This is the threaded body of a nut that sits behind the slot of steel strut channel. It enters lengthways, is pressed down, turned 90 degrees clockwise and let up against the channel's two lips.

Measured from the thread's axis:
- Thread: 1/2-13 UNC-2B, right through.
- Slot 22.2 mm wide; side walls 35.9 to 38.3 mm apart. The body must stop its own turn past square, by 15 degrees at most.
- Lips 2.5 to 2.7 mm thick, centred 12.35 mm either side.
- On the back, a coil spring's end turn, to be held for good at any angle, with no third piece: 1.2 mm wire, 16.2 mm outside, flat for 285 degrees.

Loads: 8.9 kN pull-out, 6.7 kN slip along the lips, 68 N m bolt torque. Indoor use, damp storage. We need 2,000,000 a year at low cost; the shop stamps strip only to 8 mm.

Beside the thread the body is a beam between the lips. At 19.7 mm wide and 12.7 mm thick, less a 1.4 mm seat, it sees about 260 MPa at 8.9 kN. An 8 mm stamping would see over 750, so I forge it in S235, then tap, carbonitride and zinc plate it. The quenched core must supply the yield, and full torque needs a test.

The length is 35 mm. Two opposite corners are cut back to sweep 35.2 mm, which clears the walls. The full corners, 39.3 mm across, stop the turn.

Two grooves, 5.2 mm wide and 2.3 mm deep, take the lips. Five staggered teeth in each bite against slip, and all of them open along the press stroke.

The spring's turn drops into a tapered round seat, 16.6 mm at its mouth. Four stakes lap the wire by 0.3 mm, and at least three meet its flat part. They lie on the diagonals, where the body has metal outside the seat. A carbonitrided rim would crack under the punches, so the seat and the back 2 mm round it get stop-off paint before the furnace, which keeps the hard case off the metal that must fold.

The part in CadQuery (millimetres):

```python
"""Nut body. The body as staked: each dent gives the metal for a nib over the wire."""

from math import radians, sqrt, tan
import cadquery as cq

LENGTH, WIDTH, THICK = 35, 19.7, 12.7
CORNER_R = 1.2  # the two full corners, which stop on the channel's walls
RELIEF_X, RELIEF_Y, RELIEF_R = 3.8, 8, 20  # the two corners cut away for the clockwise quarter turn
THREAD_D = 12.7
COUNTERSINK_D = 13.1
GROOVE_CENTRES, GROOVE_TOP, GROOVE_DEPTH = 24.7, 5.2, 2.3
WALL_ANGLE, ROOT_R = 30, 0.4
GROOVE_FLOOR = GROOVE_TOP - 2 * GROOVE_DEPTH * tan(radians(WALL_ANGLE))
INNER_TEETH, OUTER_TEETH = 3, 2
TOOTH_PITCH, TOOTH_ANGLE, TOOTH_AT_RIM = 7.3, 80, 0.7
SEAT_D, SEAT_DEPTH, SEAT_DRAFT, SEAT_FILLET = 16.6, 1.4, 7, 0.5
WIRE = 1.2
END_R = 7.5  # the end turn drops into the seat with 0.2 of play, and passes the bolt
STAKES, STAKE_ARC, STAKE_LAP = 4, 24, 0.3
DENT_R, DENT_DEPTH = 9.2, 0.5


def outline():
    """The body in plan."""
    x, y = LENGTH / 2, WIDTH / 2
    plan = cq.Workplane("XY").moveTo(RELIEF_X - x, y)
    for s in (1, -1):
        plan = (
            plan.lineTo(s * (x - CORNER_R), s * y)
            .tangentArcPoint((s * CORNER_R, -s * CORNER_R))
            .lineTo(s * x, s * (RELIEF_Y - y))
            .radiusArc((s * (x - RELIEF_X), -s * y), RELIEF_R)
        )
    return plan.close()


def toothed_groove():
    """The room of one groove, between its teeth."""
    # A tooth's crest runs from the foot of the far wall up to the rim of its own
    crest = cq.Vector(TOOTH_AT_RIM - (GROOVE_TOP + GROOVE_FLOOR) / 2, 0, GROOVE_DEPTH)
    flank = GROOVE_TOP * tan(radians(TOOTH_ANGLE / 2))
    foot, floor_z = GROOVE_FLOOR / 2, THICK - GROOVE_DEPTH
    triangle = cq.Wire.makePolygon(
        [
            cq.Vector(foot, 0, floor_z),
            cq.Vector(foot - GROOVE_TOP, flank, floor_z),
            cq.Vector(foot - GROOVE_TOP, -flank, floor_z),
        ],
        close=True,
    )
    tooth = cq.Solid.extrudeLinear(cq.Face.makeFromWires(triangle), crest)
    groove = (
        cq.Workplane("XZ", origin=(0, WIDTH, 0))
        .polyline([(-foot, floor_z), (foot, floor_z), (GROOVE_TOP / 2, THICK), (-GROOVE_TOP / 2, THICK)])
        .close()
        .extrude(2 * WIDTH)
        .faces("<Z")
        .edges("|Y")
        .fillet(ROOT_R)
    )
    for count, turn in ((INNER_TEETH, 0), (OUTER_TEETH, 180)):
        turned = tooth.rotate(cq.Vector(0, 0, 0), cq.Vector(0, 0, 1), turn)
        teeth = cq.Workplane("XY").rarray(1, TOOTH_PITCH, 1, count).eachpoint(lambda loc: turned.moved(loc))
        groove = groove.cut(teeth)
    return groove


def formed_body(plan):
    """A block of that outline, with the grooves and the spring's seat."""
    groove = toothed_groove().translate((GROOVE_CENTRES / 2, 0, 0))
    seat = (
        cq.Workplane("XY")
        .circle(SEAT_D / 2)
        .extrude(SEAT_DEPTH, taper=SEAT_DRAFT)
        .faces(">Z")
        .edges()
        .fillet(SEAT_FILLET)
    )
    return plan.extrude(THICK).cut(groove).cut(groove.rotate((0, 0, 0), (0, 0, 1), 180)).cut(seat)


def tapped_body():
    """The body, ready for its spring."""
    return (
        formed_body(outline())
        .copyWorkplane(cq.Workplane("XY", origin=(0, 0, THICK)))
        .cskHole(THREAD_D, COUNTERSINK_D, 90)
        .copyWorkplane(cq.Workplane(cq.Plane((0, 0, SEAT_DEPTH), (1, 0, 0), (0, 0, -1))))
        .cskHole(THREAD_D, COUNTERSINK_D, 90)
    )


wire_z, tip = SEAT_DEPTH - WIRE / 2, END_R + WIRE / 2 - STAKE_LAP
nib = (
    cq.Workplane("XZ")
    .moveTo(tip, 0)
    .lineTo(tip + WIRE, 0)
    .lineTo(tip + WIRE, wire_z)
    .lineTo(END_R + WIRE / 2, wire_z)
    .radiusArc((tip, wire_z - sqrt((WIRE / 2) ** 2 - (tip - END_R) ** 2)), WIRE / 2)
    .close()
    .revolve(STAKE_ARC, (0, 0, 0), (0, 1, 0))
)
dent = (
    cq.Workplane("XZ")
    .pushPoints([(DENT_R, 0)])
    .polygon(4, 2 * DENT_DEPTH)
    .revolve(STAKE_ARC, (0, 0, 0), (0, 1, 0))
)
stakes = cq.Workplane("XY").polarArray(0, (360 / STAKES - STAKE_ARC) / 2, 360, STAKES)
body = (
    tapped_body()
    .union(stakes.eachpoint(lambda loc: nib.val().moved(loc)))
    .cut(stakes.eachpoint(lambda loc: dent.val().moved(loc)))
)

result = body
```
